A motion simulator's electrical cabinet lies low inside its base frame. This part is the cabinet's floor and both side walls.

Datum: middle of the underside; x across, y toward the back.

- Overall space: 650 × 1000 × 345 mm. A back panel, a front door and a lid, all of thin steel sheet, close it. The lid slopes down 30 mm over the last 60 mm at front and back.
- It stands on four rubber mounts with M8 studs at (±250, ±380). The tray with 25 kg of equipment stands on pillars on the same studs.
- Cables of six motors enter at y = -415, -315, 280 and 380 on the left and -150 and 100 on the right. Each needs two M20 glands and one M12.
- A fan in the back draws air through; the inlet should offer at least 70 cm².
- The door's lock hooks behind the floor's front edge.
- Tapping screws of 4.8 mm hold lid and door to each side wall: the lid's at y = -380, 0 and 380, 329 mm above the underside, and the door's at y = -480, 281 mm above it.
- The part is painted. An M6 bolt through the floor at (180, 455) earths it, on a patch that is kept free of paint on both faces.
- 12 a year.

The equipment's weight passes straight from pillar to stud, so the sheet only encloses. 1.2 mm DC01 steel is enough. Floor and walls are one laser-cut blank bent into a U, which leaves no seams at the bottom corners and needs no tooling at 12 a year.

At the front the floor turns up into a 22 mm sill, which stiffens the open end and gives the lock its catch. The walls' top corners are cut 60 × 30 mm to follow the lid.

The M20 glands sit in pairs 50 mm apart, 70 mm above the underside, and the M12 ones 35 mm higher, so that their nuts clear each other. Ten slots of 160 × 5 mm in the left wall let in air through about 80 cm².

Edges that a hand meets are broken by 0.3 mm; those under the door are left as cut, except the sill's top, which is broken too.

The part in CadQuery (millimetres):

```python
"""Box tub."""

import cadquery as cq

BEARERS_X = (-20, 480)
BOX_FEET_Y = 380
BOX_AT = 230
BOX_HALF_X = 325
BOX_HALF_Y = 500
BOX_H = 345
BOX_T = 1.2
LID_BEVEL = (60, 30)
MOTOR_GLANDS = ((-1, -315), (-1, -415), (1, -150), (1, 100), (-1, 380), (-1, 280))  # for each motor: which wall (-1 left, 1 right), and where along it
GLAND_Z = 70
GLAND_PITCH = 50
SENSOR_GLAND_Z = 105
TUB_EARTH_AT = (180, 455)
CLEAR = {3: 3.4, 4: 4.5, 5: 5.5, 6: 6.6, 8: 9, 10: 11, 12: 13.5}
SHEET_PILOT = 3.8
EDGE_BREAK = 0.3  # on the cut edges of sheet that a hand meets

BOX_MOUNTS = [(x - BOX_AT, y * BOX_FEET_Y) for x in BEARERS_X for y in (-1, 1)]
DOOR_TOP = BOX_H - LID_BEVEL[1] - 14
WALL_TOP = BOX_H - 2 * BOX_T
LID_SCREWS = [(y, BOX_H - 16) for y in (-380, 0, 380)]
DOOR_SCREWS = [(20 - BOX_HALF_Y, DOOR_TOP - 20)]
LEG_GLANDS = [[(side, y + k * GLAND_PITCH / 2) for k in (-1, 1)] for side, y in MOTOR_GLANDS]


def wall_holes(part, places, d):
    """Through the side wall that each (side, y, z) names."""
    for side in (-1, 1):
        pins = (
            cq.Workplane("YZ", origin=(side * (BOX_HALF_X - 5), 0, 0))
            .pushPoints([(y, z) for s, y, z in places if s == side])
            .circle(d / 2)
            .extrude(side * 10)
        )
        part = part.cut(pins)
    return part


def on_both(places):
    return [(side, y, z) for side in (-1, 1) for y, z in places]


hx, hy, t, (run, drop) = BOX_HALF_X, BOX_HALF_Y, BOX_T, LID_BEVEL

# floor and side walls, bent from one sheet
part = (
    cq.Workplane("XZ", origin=(0, hy - t, 0))
    .moveTo(-hx, WALL_TOP)
    .lineTo(-hx, 2 * t)
    .tangentArcPoint((2 * t, -2 * t))
    .lineTo(hx - 2 * t, 0)
    .tangentArcPoint((2 * t, 2 * t))
    .lineTo(hx, WALL_TOP)
    .lineTo(hx - t, WALL_TOP)
    .lineTo(hx - t, 2 * t)
    .tangentArcPoint((-t, -t))
    .lineTo(2 * t - hx, t)
    .tangentArcPoint((-t, t))
    .lineTo(t - hx, WALL_TOP)
    .close()
    .extrude(2 * hy - 4 * t)
)
for side in (-1, 1):
    bevel = (
        cq.Workplane("YZ", origin=(-hx, 0, 0))
        .polyline([(side * hy, WALL_TOP - drop), (side * (hy - run), WALL_TOP), (side * hy, WALL_TOP)])
        .close()
        .extrude(2 * hx)
    )
    part = part.cut(bevel)

# the sill for the lock
sill = (
    cq.Workplane("YZ", origin=(4 * t - hx, 0, 0))
    .moveTo(t - hy, 22)
    .lineTo(t - hy, 2 * t)
    .tangentArcPoint((2 * t, -2 * t))
    .lineTo(20 - hy, 0)
    .lineTo(20 - hy, t)
    .lineTo(3 * t - hy, t)
    .tangentArcPoint((-t, t))
    .lineTo(2 * t - hy, 22)
    .close()
    .extrude(2 * hx - 8 * t)
)
part = part.union(sill)

# the outline is broken, all but its front end, which lies under the door; there only the sill's top is broken
part = (
    part.faces()
    .filter(lambda f: f.Center().y > hy - 2 * t or (f.Center().z > 20 and f.normalAt().z > 0.5))
    .edges()
    .filter(lambda e: e.Length() > t + 0.01)
    .chamfer(EDGE_BREAK)
)

part = part.cut(cq.Workplane("XY").pushPoints(BOX_MOUNTS).circle(CLEAR[8] / 2).extrude(10, both=True))
part = part.cut(cq.Workplane("XY").pushPoints([TUB_EARTH_AT]).circle(CLEAR[6] / 2).extrude(10, both=True))
part = wall_holes(part, on_both(LID_SCREWS + DOOR_SCREWS), SHEET_PILOT)
part = wall_holes(part, [(side, y, GLAND_Z) for pair in LEG_GLANDS for side, y in pair], 20.5)
part = wall_holes(part, [(side, y, SENSOR_GLAND_Z) for side, y in MOTOR_GLANDS], 12.5)

# air comes in here
vents = (
    cq.Workplane("YZ", origin=(-hx - 5, 0, 0))
    .pushPoints([(-120, z + 2.5) for z in range(120, 260, 14)])
    .rect(160, 5)
    .extrude(10)
    .edges("|X")
    .fillet(2)
)
part = (
    part.cut(vents)
    .edges(cq.selectors.BoxSelector((-hx - 1, -201, 119), (-hx + 2 * t, -39, 252)))
    .edges("not |X")
    .chamfer(EDGE_BREAK)
)

result = part
```
